The front of a robot forearm: it carries the wrist and eight finger and thumb servos. Datum: the wrist's pitch axis (y), x toward the hand, z out of the palm.

- An M3 bolt on y runs in four 3 x 8 x 4 bearings: two at |y| = 1 to 5, the others with outer faces at y = 29 and -32.5. The wrist's ears turn 30° each way at |y| = 13 to 21.5.
- Two centre cords wrap radius 7 at y = 0.
- Servos (23 x 9 x 24): four upright, shafts at x = -25 and -52, y = ±21; four lying in two layers, shafts at x = -70 and -87, with a 7.5 mm insert between the layers.
- A plate over the lying servos rests at z = 1.5; the cover starts at z = 6.
- The rear body joins at x = -100, with M3 screws at x = -107, y = ±27.5.
- Twelve leads with 7.9 x 4.5 plugs, from the hand and the upright servos, pass to the rear.
- Four wrist cords pull up to 44 N. Two pass through the cheeks at y = ±24, z = 14.5; the two back cords come down from pulleys at x = -97, y = 20 and x = -114.6, y = -19.6, and leave the cheeks at y = ±26.5, z = -14.5.
- The eight servos' tendons run on in tubes, which push back with up to 38 N each. Six sit in two hangers, held by M2 screws at x = -12 and -38.5, z = 6.5; the two of the lower lying servos seat in this piece at x = -56.4, y = ±3.5, z = -25.6.
- Sleeve 95 x 90; printers take 165 mm. 20 a year.

One piece holds the wrist bearings and the eight servos, so no joint of the body lies between them. It is a resin print, about 129 mm long with its rear tongues, and fits the printer.

The shell is 2.5 mm thick. At the front it ends in two cheeks of 14 mm radius for the outer bearings, whose seats are reamed to 7.97. A 10 mm wide post between them holds the inner pair and the grooved sheave of the centre cords, so the bolt is held in the middle too.

Servos drop into pockets from above. The two upright ones of each row share the screw at y = 0. The lying ones stack in one pocket a side, with the insert between them, and are shut in by the plate above.

Under them a tunnel on each side, 11 mm wide, lets the plugs through; its outer wall is thinned to 1.6. Each back cord turns forward on a small ball-bearing roller in a slot, since 44 N would cut a resin corner. Tongues reach into the rear body and take its two screws.

CAD program (build123d, mm):

```python
"""Chassis."""

import math
from bisect import bisect
from functools import cache
from itertools import accumulate
from build123d import *

PRESS = 0.03  # interference of a reamed bearing seat, and play of a reamed pin or bolt hole
BOND = 0.1  # play of a journal or seat that stays as printed; too inexact to press, it is bonded or shut in
PLAY = 0.15  # room round a servo in its pocket
DIGIT_BEARING = (6, 10, 3)  # MR106: bore, outside, width
PITCH_BEARING = (3, 8, 4)  # 693
YAW_BEARING = (15, 21, 4)  # 6702
GUIDE_BEARING = (2, 6, 3)  # 692
PIN_D = 2
DIGIT_SEAT, PITCH_SEAT, YAW_SEAT = (sizes[1] - PRESS for sizes in (DIGIT_BEARING, PITCH_BEARING, YAW_BEARING))
PIN_HOLE = PIN_D + PRESS  # the pins are bonded, for a press fit would crack the resin
INSERT_D, INSERT_LENGTH = 3.5, 4
INSERT_HOLE = INSERT_D + BOND
M3_CLEAR = 3.4
TAPPING_PILOT = 1.6
PILOT_DEPTH = 6.5
PITCH_LIP_D = 7
CORD_D = 0.8
TUBE_HOLE = 2.2
TENDON_HOLE = 1
KNOT_D = 4
SEAT_WALL = 1.6  # the floor on which a tube's end bears with its tendon's whole pull
SERVO_X, SERVO_HALF, SERVO_Z = (-4.5, 18.5), 4.5, (-17, 6)
TAB, TAB_REACH, TAB_HOLES = 1.2, 4.5, (-7, 21)
SERVO_LEAD = (2, 0, SERVO_Z[0] - 0.05)  # where the lead leaves its foot
SEAM = 0.3
PULLEY_WIND = 10
PULLEY_GROOVE = 2.2
SPACER = 3.5
SIDE_CORD_Z = 14.5
EAR_Y = (13, 21.5)
SHEAVE_R, SHEAVE_KNOT = 7, (-12.5, -3.5)  # the centre cords wrap the same radius at both pitch joints
ARM_ROWS = [(-200, -41, 41, -38, 38, (2.1, 2.1)), (-175, -41, 41, -38, 38, (2.2, 2.2)), (-140, -39, 40, -38, 36, (2.5, 2.5)),
            (-106, -36, 38, -36, 33, (2.8, 3.2)), (-85, -34, 36, -34, 31, (3.2, 4)), (-66, -33, 35, -32, 28, (3.6, 4.2)),
            (-41, -33, 34, -30, 24, (4, 4)), (-12, -33, 33, -29, 21, (4.5, 3.5)), (3, -33, 33, -28, 21, (4.5, 3.5)),
            (15, -28, 28, -27, 21, (4.5, 3.5))]
WALL, SPLIT_Z = 2.5, 6
COVER_END = -9
CHASSIS_X = -100  # the body is parted here to fit the resin printer
BACK_SEAM = -23.5
BACK_HOLE = (-44, 6, 4)
BACK_SLOTS = ((-61.5, -21, 3, 1.6), (-69, -21, 7, 3.5))
CHEEK_Y, CHEEK_R, CHEEK_CORD_Y = 22, 14, (24, 26.5)
CHEEK_SPACERS = {-1: 2, 1: 1}
CHEEK_SEATS = [side * (EAR_Y[1] + count * SPACER + PITCH_BEARING[2]) for side, count in CHEEK_SPACERS.items()]  # outer faces of the two bearings
POST_HALF = 5
HANGER_X = (-12, -38.5)
HANGER_Z = (6.5, 12.5)
HANGER_HALF, SADDLE_HALF, SADDLE_Z = 2.7, 6.5, 8  # each hanger lies in a saddle, which takes the push of its tubes
STOP_X, STOP_HALF, STOP_TUBE = (-58, -52), 5.6, (3.5, -25.6)  # the block that seats the tubes of the two lower thumb servos
CURL_X, CURL_Y, CURL_TAB_Z = (-25, -52), 21, -1
THUMB_X, THUMB_TAB_Y, THUMB_Z = {1: -70, -1: -87}, 10.7, (-19.5, -3)
LEAD_WELL = (5, 3)
TUNNEL_Y, TUNNEL_WALL, TUNNEL_MOUTH = 16.6, 1.6, (-65, -21)  # the way under them passes a plug beside the other leads; x and height of its lead-in
WRIST_SERVO = {1: (-94.8, 10), -1: (-112.4, -9.6)}  # top of the case and shaft, on the little-finger and the thumb side
LOW_CORD_Z = -11.3
LOW_BEND = (-58, -13)
TRAY_SCREWS = ((-61, 29), (-63, -21), (-79, 30.3), (-95, -29.5))
TRAY_Z = (1.5, 4.45)
COVER_SCREW = (-15, 29.3)
TONGUE_SCREW, TONGUE_Z = (-107, 27.5), (-10.7, -4)
ADD, CUT, KEEP = Mode.ADD, Mode.SUBTRACT, Mode.INTERSECT
SIDES = (1, -1)
FAR = 300  # beyond any piece


def both(half):
    return (-half, half)


def on(side, span):
    return tuple(side * v for v in span)


def grown(span, by):
    return (min(span) - by, max(span) + by)


def axis(point, way, x_way=None):
    """A place at point whose z runs along way."""
    return Location(Plane(origin=point, z_dir=way, x_dir=x_way))


def spot(at, *point):
    return (at * Pos(*point)).position


def heading(at, *way):
    return spot(at, *way) - at.position


def block(x, y, z, mode=ADD):
    with Locations(tuple((a + b) / 2 for a, b in (x, y, z))):
        Box(*(abs(b - a) for a, b in (x, y, z)), mode=mode)


def rod(start, end, d, mode=ADD):
    run = Vector(end) - Vector(start)
    with Locations(axis(start, run)):
        Cylinder(d / 2, run.length, align=(Align.CENTER, Align.CENTER, Align.MIN), mode=mode)


def upright(x, y, z, d, mode=ADD):
    rod((x, y, z[0]), (x, y, z[1]), d, mode)


def across(x, y, z, d, mode=ADD):
    rod((x, y[0], z), (x, y[1], z), d, mode)


def along(x, y, z, d, mode=ADD):
    rod((x[0], y, z), (x[1], y, z), d, mode)


def outline(points, plane=Plane.XY):
    """A polygon of (u, v) or (u, v, corner radius)."""
    with BuildSketch(plane) as sketch:
        turn = sum(a[0] * b[1] - b[0] * a[1] for a, b in zip(points, [*points[1:], points[0]]))
        Polygon(*[p[:2] for p in (points if turn > 0 else points[::-1])], align=None)
        for u, v, radius in (p for p in points if len(p) == 3):
            fillet(sketch.vertices().sort_by_distance((u, v, 0))[0], radius)
    return sketch.sketch


def profile(points, y, mode=ADD):
    """Extrudes an (x, z) outline between two widths."""
    extrude(outline(points, Plane.XZ.offset(-max(y))), amount=abs(y[1] - y[0]), mode=mode)


def turned(points, at=Location(), mode=ADD):
    """Revolves a (radius, height) outline about the z of at."""
    revolve(outline(points, Plane(at * Plane.XZ.location)), Axis(at.position, heading(at, 0, 0, 1)), mode=mode)


def seat(at, d, depth, clear=0.5):
    """A bore with a lead-in, cut down from the origin of at."""
    turned([(0, clear), (d / 2 + 0.2, clear), (d / 2 + 0.2, 0), (d / 2, -0.3), (d / 2, -depth), (0, -depth)], at, CUT)


def insert_hole(point, way=(0, 0, 1), d=INSERT_HOLE, beyond=2, length=INSERT_LENGTH):
    """The seat of a threaded insert whose mouth faces way, with room for the screw's tip."""
    rod(point, Vector(point) - Vector(way) * length, d, CUT)
    if beyond:
        rod(point, Vector(point) - Vector(way) * (length + beyond), d - 1, CUT)


def tube_seat(point, way, depth, beyond=SEAT_WALL + 1):
    """A socket that opens along way. The tube ends on its floor at point, and only the tendon goes on."""
    point, way = Vector(point), Vector(way).normalized()
    rod(point, point + way * depth, TUBE_HOLE, CUT)
    rod(point, point - way * beyond, TENDON_HOLE, CUT)


def section(x, y0, y1, z0, z1, above, below, mid):
    """The outline across x: a superellipse, widest at height mid."""
    y, half, edges = (y0 + y1) / 2, (y1 - y0) / 2, []
    turns = [k * math.pi / 400 for k in range(401)]
    for high, power in ((z1 - mid, above), (z0 - mid, below)):
        rise = [abs(math.sin(t)) ** (2 / power) if 0 < k < 400 else 0 for k, t in enumerate(turns)]
        fine = [Vector(x, y + half * math.copysign(abs(math.cos(t)) ** (2 / power), math.cos(t)), mid + high * r) for t, r in zip(turns, rise)]
        run = [0, *accumulate((b - a).length for a, b in zip(fine, fine[1:]))]
        spots = [(bisect(run, s := run[-1] * k / 12) - 1, s) for k in range(1, 12)]
        points = [fine[0], *(fine[i] + (fine[i + 1] - fine[i]) * ((s - run[i]) / (run[i + 1] - run[i])) for i, s in spots), fine[-1]]
        ways = [Vector(0, 0, way * high).normalized() * (run[-1] / 12) for way in SIDES]
        edges.append(Edge.make_spline(points, ways, parameters=list(range(13)), scale=False))
    return Wire(edges)


def even(rows, count=20):
    """Rows at even steps, on curves that pass through the given ones without overshoot."""
    steps = [math.hypot(b[0] - a[0], max(abs(v - u) for u, v in zip(a[1:5], b[1:5]))) for a, b in zip(rows, rows[1:])]
    rates = [[(v - u) / h for u, v in zip(a, b)] for a, b, h in zip(rows, rows[1:], steps)]
    slopes = [rates[0], *([2 * p * q / (p + q) if p * q > 0 else 0 for p, q in zip(a, b)] for a, b in zip(rates, rates[1:])), rates[-1]]
    out = []
    for i in range(count):
        s, k = i * sum(steps) / (count - 1), 0
        while k < len(steps) - 1 and s > steps[k]:
            s, k = s - steps[k], k + 1
        t, h = s / steps[k], steps[k]
        out.append([(1 + 2 * t) * (1 - t) ** 2 * a + t * (1 - t) ** 2 * h * p + t * t * (3 - 2 * t) * b + t * t * (t - 1) * h * q
                    for a, b, p, q in zip(rows[k], rows[k + 1], slopes[k], slopes[k + 1])])
    return out


def body(rows, wall=0.0, dome=0.0, mid=None, at=Plane.XY):
    """A smooth solid along x through rows, moved in by wall; dome rounds its far end over that length."""
    rows = [(x, y0 + wall, y1 - wall, z0 + wall, z1 - wall, *(n if isinstance(n, tuple) else (n, n)), (z0 + z1) / 2 if mid is None else mid)
            for x, y0, y1, z0, z1, n in rows]
    if dome:
        x, y0, y1, z0, z1, above, below, z = rows.pop()
        rows += [(x - dome + (dome - wall) * math.sqrt(1 - f * f), y0 * f, y1 * f, z + (z0 - z) * f, z + (z1 - z) * f, above, below, z)
                 for f in (1, 0.97, 0.87, 0.7, 0.5, 0.3, 0.15)]
    return Solid.make_loft([at * section(*row) for row in even(rows)])


def servo_pocket(at):
    with Locations(at):
        block(grown(SERVO_X, PLAY), both(SERVO_HALF + PLAY), (SERVO_Z[0] - PLAY, SERVO_Z[1] + 1), CUT)
        block(grown(SERVO_X, TAB_REACH + PLAY), both(SERVO_HALF + PLAY), (0, TAB + 0.1), CUT)


@cache
def arm_skin(wall=0.0):
    return body(ARM_ROWS, wall, mid=0)


def curl_servo(row, side):
    """The four that curl the fingers point inward and share the screw through their inner tabs."""
    return axis((CURL_X[row], side * CURL_Y, CURL_TAB_Z + TAB * (side < 0)), (0, 0, 1), (0, -side, 0))


def thumb_servo(layer, side):
    """The four that work the thumb lie flat, their spools in the middle."""
    return axis((THUMB_X[side], side * THUMB_TAB_Y, THUMB_Z[layer]), (0, -side, 0), (-side, 0, 0))


def pulley_x(side):
    return WRIST_SERVO[side][0] - PULLEY_GROOVE


def low_cord_y(side):
    return WRIST_SERVO[side][1] + side * PULLEY_WIND


ROLLER_WIND = (GUIDE_BEARING[1] + CORD_D) / 2


def low_cord(side):
    """The corner under a pulley, the bend, and the mouth in the cheek."""
    y = side * CHEEK_CORD_Y[1]
    return Vector(pulley_x(side), low_cord_y(side), LOW_CORD_Z), Vector(LOW_BEND[0], y, LOW_BEND[1]), Vector(-3.2, y, -SIDE_CORD_Z)


def low_roller(side):
    """The roller in that corner; x points at the bend, and y runs along its pin."""
    corner, bend, _ = low_cord(side)
    return axis(corner, (0, 0, 1), (bend.X - corner.X, bend.Y - corner.Y, 0)) * Pos(ROLLER_WIND, 0, ROLLER_WIND)


def at_x(start, end, x):
    return start + (end - start) * ((x - start.X) / (end.X - start.X))


def low_cord_ways():
    """Bores for the liners of the two back cords, and a notch a side for the thumb servos' leads."""
    for side in SIDES:
        corner, bend, mouth = low_cord(side)
        rod(corner, at_x(corner, bend, bend.X + 0.6), TUBE_HOLE, CUT)
        rod(at_x(bend, mouth, bend.X - 0.6), at_x(bend, mouth, 0), TUBE_HOLE, CUT)
        block((CHASSIS_X, -84), on(side, (9.6, 13.9)), (LOW_CORD_Z - 0.9, TRAY_Z[0]), CUT)


@cache
def make_chassis():
    """Front length of the body, with the wrist's cheeks and six servo pockets."""
    rear, bed = CHASSIS_X + 3, THUMB_Z[0] - SERVO_HALF
    with BuildPart() as room:
        add(arm_skin(WALL))
        block((rear, 20), both(FAR), both(FAR), KEEP)
        for side in SIDES:
            block((-19, 20), on(side, (CHEEK_Y, FAR)), both(FAR), CUT)
            block((rear, -57), on(side, (6, FAR)), (bed - 0.6, TRAY_Z[0]), CUT)
            block((rear, -57), on(side, (TUNNEL_Y, FAR)), (-FAR, bed), CUT)
            for row, x in enumerate(CURL_X):
                block((x - SERVO_HALF, x + SERVO_HALF), on(side, (CURL_Y + SERVO_HALF, FAR)), (-FAR, curl_servo(row, side).position.Z), CUT)
        block((-57, -19), both(2.35), (-FAR, CURL_TAB_Z), CUT)
    with BuildPart() as part:
        add(arm_skin())
        profile([(CHASSIS_X, -40), (-17, -40), (-15, -24, 3), (-4, -22.5, 6), (-2, -CHEEK_R - 0.1), (-2, 0), (-3, CHEEK_R - 0.4), (-3, 18, 1.5), (COVER_END, 18.5), (COVER_END, SPLIT_Z), (CHASSIS_X, SPLIT_Z)], both(FAR), KEEP)
        with BuildPart():  # round ends of the cheeks
            across(0, both(40), 0, 2 * CHEEK_R)
            block((COVER_END, 20), both(FAR), both(FAR), KEEP)
            add(arm_skin(), mode=KEEP)
        add(room.part, mode=CUT)
        block((-13, 20), both(CHEEK_Y), both(FAR), CUT)
        # centre post with the sheave of the two centre cords
        profile([(-19, -27), (-15, -23), (-10, -13, 4), (-1, -13, 2), (5.6, -5), (5.6, 5), (-1, 13, 2), (COVER_END, 13), (COVER_END, SADDLE_Z), (-18, SADDLE_Z), (-19, 2)], both(POST_HALF))
        across(0, both(POST_HALF), 0, 2 * SHEAVE_R + 1.4)
        with BuildPart(mode=CUT):  # both cords lie on the sheave as far as its back, at every angle of the wrist
            block((-SHEAVE_R - 0.9, 8), both(0.7), both(14))
            across(0, both(1), 0, 2 * SHEAVE_R - CORD_D, CUT)
        for side in SIDES:
            block((-6.7, -2), both(1.6), on(side, (SHEAVE_R + 0.7, 14)), CUT)
        rod((-SHEAVE_R - 0.3, 0, 0), (SHEAVE_KNOT[0], 0, SHEAVE_KNOT[1]), 2 * CORD_D + 0.4, CUT)
        across(SHEAVE_KNOT[0], both(POST_HALF), SHEAVE_KNOT[1], KNOT_D, CUT)
        # saddles of the two hangers, and the seats of the lower thumb tubes
        block([HANGER_X[1] + x for x in both(SADDLE_HALF)], both(POST_HALF), (CURL_TAB_Z - 3, SADDLE_Z))
        for x in HANGER_X:
            block(grown((x, x), HANGER_HALF + BOND / 2), both(POST_HALF), (HANGER_Z[0], SADDLE_Z), CUT)
            insert_hole((x, 0, HANGER_Z[0]))
        block(STOP_X, both(STOP_HALF), (STOP_TUBE[1] - 4, STOP_TUBE[1] + 2.4))
        for y in both(STOP_TUBE[0]):
            tube_seat((STOP_X[0] + SEAT_WALL, y, STOP_TUBE[1]), (1, 0, 0), STOP_X[1] - STOP_X[0])
        # near pitch bearings
        across(0, both(40), 0, PITCH_LIP_D, CUT)
        for side, y in zip((-1, 1), CHEEK_SEATS):
            across(0, (y, side * 40), 0, 13, CUT)
            seat(axis((0, y, 0), (0, side, 0)), PITCH_SEAT, PITCH_BEARING[2])
            seat(axis((0, side * POST_HALF, 0), (0, side, 0)), PITCH_BEARING[1] + BOND, PITCH_BEARING[2])
        block((pulley_x(-1), CHASSIS_X - 4), (-18, -14.2), TONGUE_Z)
        for side in SIDES:
            # tongues that lie in the rear body
            block((pulley_x(-1), CHASSIS_X + 1), on(side, (17.5, 31)), TONGUE_Z)
            upright(TONGUE_SCREW[0], side * TONGUE_SCREW[1], TONGUE_Z, M3_CLEAR, CUT)
            # thumb servos drop into one pocket a side
            with Locations(thumb_servo(0, side)):
                up = heading(thumb_servo(0, side).inverse(), 0, 0, 1).Y
                block(grown(SERVO_X, PLAY), on(up, (-SERVO_HALF, 40)), (SERVO_Z[0] - PLAY, SERVO_Z[1] + 1), CUT)
                block(grown(SERVO_X, TAB_REACH + PLAY), on(up, (-SERVO_HALF, 40)), (-PLAY, TAB + PLAY), CUT)
            tab_end = max(spot(thumb_servo(0, side), x, 0, 0).X for x in grown(SERVO_X, TAB_REACH + PLAY))  # the front tab's slot opens into the tunnel's lead-in
            block((TUNNEL_MOUTH[0], tab_end), on(side, grown((THUMB_TAB_Y - TAB, THUMB_TAB_Y), PLAY)), (bed - 1, bed), CUT)
            x, y, _ = spot(thumb_servo(0, side), *SERVO_LEAD)
            block(grown((x, x), LEAD_WELL[0] / 2), (y, y + side * LEAD_WELL[1]), (THUMB_Z[0] - 2, TRAY_Z[0]), CUT)
            with BuildPart(mode=CUT):  # the tunnel through which the front servos' plugs are drawn to the cells' bay
                add(arm_skin(TUNNEL_WALL))
                profile([(CHASSIS_X - 1, -40), (-50, -40), (-50, TUNNEL_MOUTH[1]), (-57, TUNNEL_MOUTH[1]), (TUNNEL_MOUTH[0], bed - 0.6), (CHASSIS_X - 1, bed - 0.6)],
                        on(side, (STOP_HALF, TUNNEL_Y)), KEEP)
            for row, x in enumerate(CURL_X):
                servo_pocket(curl_servo(row, side))
                top = curl_servo(row, side).position.Z
                upright(x, side * (CURL_Y - TAB_HOLES[0]), (top - PILOT_DEPTH, top), TAPPING_PILOT, CUT)
            insert_hole((COVER_SCREW[0], side * COVER_SCREW[1], SPLIT_Z))
            along((COVER_END, 0), side * CHEEK_CORD_Y[0], SIDE_CORD_Z, TUBE_HOLE, CUT)
            with Locations(low_roller(side)):  # slot of a back cord's roller; its pin comes from the middle
                block(both(ROLLER_WIND + 0.6), both(GUIDE_BEARING[2] / 2 + 0.2), (-ROLLER_WIND - 0.6, 12), CUT)
                across(0, both(5), 0, PIN_HOLE, CUT)
                across(0, on(-side, (5, 16)), 0, PIN_D + 0.6, CUT)
        for x in CURL_X:
            upright(x, 0, (CURL_TAB_Z - PILOT_DEPTH, CURL_TAB_Z), TAPPING_PILOT, CUT)
        block((CHASSIS_X, WRIST_SERVO[1][0]), (-3, 24), (-2, SPLIT_Z), CUT)
        block((CHASSIS_X, rear), (-32.7, 0), (TRAY_Z[0], SPLIT_Z), CUT)
        for x, y in TRAY_SCREWS:
            insert_hole((x, y, TRAY_Z[0]))
        low_cord_ways()
        # the back: a drain, two slots by the front end of a thumb servo, and the line behind the cheeks
        upright(*BACK_HOLE[:2], (-40, STOP_TUBE[1]), BACK_HOLE[2], CUT)
        for x, y, length, width in BACK_SLOTS:
            with BuildSketch(Plane.XY.offset(bed)), Locations((x, y)):
                SlotOverall(length, width, rotation=90)
            extrude(amount=-20, mode=CUT)
        with BuildPart(mode=CUT):
            block(grown([BACK_SEAM] * 2, SEAM), both(40), (-40, -CHEEK_R))
            add(arm_skin(SEAM), mode=CUT)
    return part.part


result = make_chassis()
```
